Four shielded legs enter a wide network plug together. Their braids need a firm anchor that takes the cable's pull and leaves the signal pairs unsqueezed.

Sizes in mm, along the cable from the front of the housing's groove:

- The groove is hexagonal, 10.1 across flats and 1.35 wide, split through two corners between two shells.
- Behind it, the shells' round saddle, 8.8 in diameter, must squeeze a 0.15 thick foil wound on the anchor by 0.1 on the diameter.
- From 6.8 to 15.6, a ring of 9.2 bore crimps the braids, which are 0.3 thick.
- Eight pairs, each 2.75 x 1.4 with fully rounded ends, pass through in two columns of four.
- Pull 125 N rearward, plus twist.
- Good electrical contact with braid and foil, 0 to 70 °C.

50,000 are needed a year.

The pairs set the bore. Two columns of four, touching, need a circle of 7.27 mm, so it is 7.4 mm. The saddle and foil set the outside at 8.6 mm, which leaves a 0.6 mm wall to back up the crimp.

Brass C260 forms cold and conducts well; tin keeps the contact with braid and foil sound. The sleeve is formed as a flanged tube, and the flange is then trimmed to a hexagon.

That hexagon is 10 mm across flats and 1.2 mm thick. It drops into the groove with 0.15 mm of end play and can't turn. Its bearing face outside the saddle is 86.6 - 60.8 = 25.8 mm², so 125 N gives 5 MPa. The tube's section is 15.1 mm², or 8 MPa.

The overall length is 15.5 mm, which carries the wall under practically the whole ring.

The model, in CadQuery:

```python
"""QSFP crimp sleeve. Its axis is z, from the flange toward the leg.

z = 0 is the flange's front face, 0.1 behind the front of the housing's groove.
The flange and crimp places in Q_SLEEVE count from a point 10.4 ahead of the groove's front.
"""

import math
import cadquery as cq

Q_BLOCK = 17
Q_SLEEVE = dict(bore=7.4, post=8.6, flats=10, flange=(10.5, 11.7), crimp=(Q_BLOCK + 0.2, 26))
sleeve = Q_SLEEVE

post = (
    cq.Workplane("XY")
    .polygon(6, sleeve["flats"] / math.cos(math.pi / 6))
    .extrude(sleeve["flange"][1] - sleeve["flange"][0])
    .union(cq.Workplane("XY").circle(sleeve["post"] / 2).extrude(sleeve["crimp"][1] - sleeve["flange"][0]))
    .faces(">Z")
    .workplane(origin=(0, 0, 0))
    .hole(sleeve["bore"])
)

result = post
```
